Please design the sheet-metal nose of our work vehicle. Here x is from the middle, y forward from the vehicle's centre, z from the ground.

- A bumper plate carries its lower part. Its face leans forward by 13.5°, passes y 1,771 at z 520 and ends at z 909. A camera looks out of it at z 593.
- Two upright brackets hold the nose from behind, at x ±370 to ±380, z 1,015 to 1,320.
- The deck's front edge, at z 1,405, runs at y 1,913 out to x 470, then sweeps back at 18° to x 1,028. The wheel arch panels' outer faces are at x 1,100.
- Lamps shine through it on both sides. Their screws are at x 525, z 1,225 and x 1,030, z 1,255; the lens narrows outwards from 116 to 48 mm.
- The tyres' tops are at z 1,170, y 1,400, and x 747 to 1,153. Steered fully inwards, by 27°, a tyre's front comes in to x 527 at z 810.

It meets branches and rubble dust, not loads. Twelve a year.

For twelve a year I fold it from one laser-cut blank of 4 mm mild steel; a pressed shell would need a tool. All five bends are straight, with 5 mm inside radius.

The middle panel lies on the bumper plate and leans with it. Its lower tongue ends near z 700, which leaves the camera free. On each side a wing folds back by 17.5°, to follow the deck's sweep, and ends at x 1,099, in front of the arch panel's edge. The wing's lower edge rises from z 1,100 at the fold to z 1,195 at the tip, 25 mm above the tyre's top. The middle panel is 461 mm wide to each side at z 810, so a fully steered tyre passes it by about 65 mm.

Along the top, three facets fold back by 46.5° and close the gap to the deck. Their mitres are welded and ground.

Each wing has a tapered lamp slot, 440 mm long in x and 90 to 22 mm high. It is smaller than the lens, so the lamp covers it from behind. The brackets are welded to the back, and so are four pads of 28 x 50 x 10 mm, tapped M6, that take the lamps' screws; the sheet has no holes for them. Then the nose is painted.

The model, in build123d:

```python
"""Nose, drawn as it lies on the bumper plate's face: the origin is in the middle at the brief's y 1,771, z 521; y runs up the leaning face, z forward out of it.
The planes NOSE and WING stand in the vehicle, where forward is -y."""

import math
from build123d import *

SUB = Mode.SUBTRACT
X = Vector(1, 0, 0)


def sin(a):
    return math.sin(math.radians(a))


def cos(a):
    return math.cos(math.radians(a))


def tan(a):
    return math.tan(math.radians(a))


DECK_Z = 1405
HALF_W = 1100
SKIN_T, SKIN_R = 4, 5
FOOT_Y, FOOT_Z, FOOT_HALF, LEAN = 1775, 520, 450, 13.5
BROW_Z, BROW_HALF, BROW_LEAN, SWEEP = 1330, 480, 33, 17.5
TONGUE, SHOULDER, TONGUE_ARCH = (298, 695), (317, 810), (110, 709)  # x, z
WING_ROOT_Z, WING_TIP_Z = 1100, 1195
SLOT = ((555, 1265), (555, 1175), (995, 1243), (995, 1265))  # x, z


def slope(z):
    """How far up the nose's face height z is."""
    return (z - FOOT_Z) / cos(LEAN)


def nose_half(up):
    return FOOT_HALF + (BROW_HALF - FOOT_HALF) * up / slope(BROW_Z)


def box_corners(x0, x1, y0, y1):
    return [(x0, y0), (x1, y0), (x1, y1), (x0, y1)]


def plate(t, corners, holes=(), windows=(), on=Plane.XY, r=0, mode=Mode.ADD):
    """Extrudes an outline with round holes (d, places) and windows (x, y, width, height, radius)."""
    with BuildSketch(on) as outline:
        Polygon(*corners, align=None)
        if r:
            fillet(outline.vertices(), r)
        for d, spots in holes:
            with Locations(*spots):
                Circle(d / 2, mode=SUB)
        for x, y, w, h, radius in windows:
            with Locations((x, y)):
                RectangleRounded(w, h, radius, mode=SUB)
    extrude(outline.sketch, t, dir=on.z_dir, mode=mode)


def hinge(on, t, a, b, angle, r):
    """The axis of a bend along the edge a to b of a counter-clockwise outline, and the plane of the flange beyond it, with x from b to a."""
    a, b = on.from_local_coords(a), on.from_local_coords(b)
    along = (a - b).normalized()
    axis = Axis(a + on.z_dir * (t + r if angle > 0 else -r), along * math.copysign(1, angle))
    origin = axis.position + (b - axis.position).rotate(Axis((0, 0, 0), axis.direction), abs(angle))
    return axis, Plane(origin, x_dir=along, z_dir=on.z_dir.rotate(Axis((0, 0, 0), axis.direction), abs(angle)))


def bend(on, t, a, b, angle, r, width=0, holes=()):
    """Bends the sheet up (or down) at an edge, adds a flange of that width, and gives the flange's plane."""
    axis, flange = hinge(on, t, a, b, angle, r)
    start = on.from_local_coords(b)
    with BuildSketch(Plane(start, x_dir=flange.x_dir, z_dir=flange.x_dir.cross(on.z_dir))) as section:
        Rectangle(math.dist(a, b), t, align=Align.MIN)
    revolve(section.sketch, axis, abs(angle))
    if width:
        plate(t, box_corners(0, math.dist(a, b), 0, width), holes, on=flange)
    return flange


def setback(angle, t=SKIN_T, r=SKIN_R):
    """How far before a sharp outer corner its bend begins."""
    return (r + t) * tan(angle / 2)


NOSE = Plane((0, -FOOT_Y, FOOT_Z), x_dir=X, z_dir=(0, -cos(LEAN), -sin(LEAN)))
NOSE_BACK = NOSE.offset(-SKIN_T)
BROW_UP = slope(BROW_Z) - setback(LEAN + BROW_LEAN)
BROW_W = (DECK_Z - BROW_Z) / cos(BROW_LEAN) - setback(LEAN + BROW_LEAN)
CREASE = [(nose_half(up) - setback(SWEEP), up) for up in (slope(WING_ROOT_Z), BROW_UP)]
WING = hinge(NOSE_BACK, SKIN_T, *CREASE, -SWEEP, SKIN_R)[1]


def on_plane(plane, x, z):
    """The point of a plane that lies at x and z of the vehicle."""
    o, n = plane.origin, plane.z_dir
    return Vector(x, o.Y - ((x - o.X) * n.X + (z - o.Z) * n.Z) / n.Y, z)


def spot(plane, x, z):
    return tuple(plane.to_local_coords(on_plane(plane, x, z)))[:2]


WING_TIP_X = HALF_W - 1
wing_edge = [(WING_TIP_X, WING_TIP_Z)]
slot = SLOT
windows = ()

mitre = BROW_W * sin(BROW_LEAN) * tan(SWEEP / 2)  # the mitres are welded shut and ground; they are drawn open
shoulder = slope(SHOULDER[1])
with BuildPart() as part:
    plate(SKIN_T, [(0, slope(TONGUE_ARCH[1])), (TONGUE_ARCH[0], slope(TONGUE_ARCH[1])), (TONGUE[0], slope(TONGUE[1])), (SHOULDER[0], shoulder), (nose_half(shoulder), shoulder), *CREASE, (0, BROW_UP)], windows=windows)
    wing = bend(Plane.XY, SKIN_T, *CREASE, -SWEEP, SKIN_R)
    knee = spot(WING, WING_TIP_X, WING.origin.Z)
    with BuildSketch(wing) as outline:
        Polygon((0, 0), (math.dist(*CREASE), 0), *[spot(WING, *p) for p in wing_edge], knee, align=None)
        if slot:
            with BuildSketch(mode=SUB) as opening:
                Polygon(*[spot(WING, *p) for p in slot], align=None)
                fillet(opening.vertices(), 9)
    extrude(amount=SKIN_T, dir=wing.z_dir)
    brow = bend(wing, SKIN_T, knee, (0, 0), -LEAN - BROW_LEAN, SKIN_R)
    length = math.hypot(*knee)
    plate(SKIN_T, [(0, 0), (length, 0), (length + 5, 0.6 * BROW_W), (length - 13, BROW_W), (mitre, BROW_W)], on=brow)
    mirror(about=Plane.YZ)
    half = CREASE[1][0]
    brow = bend(Plane.XY, SKIN_T, (half, BROW_UP), (-half, BROW_UP), -LEAN - BROW_LEAN, SKIN_R)
    plate(SKIN_T, [(0, 0), (2 * half, 0), (2 * half - mitre, BROW_W), (mitre, BROW_W)], on=brow)

result = part.part
```
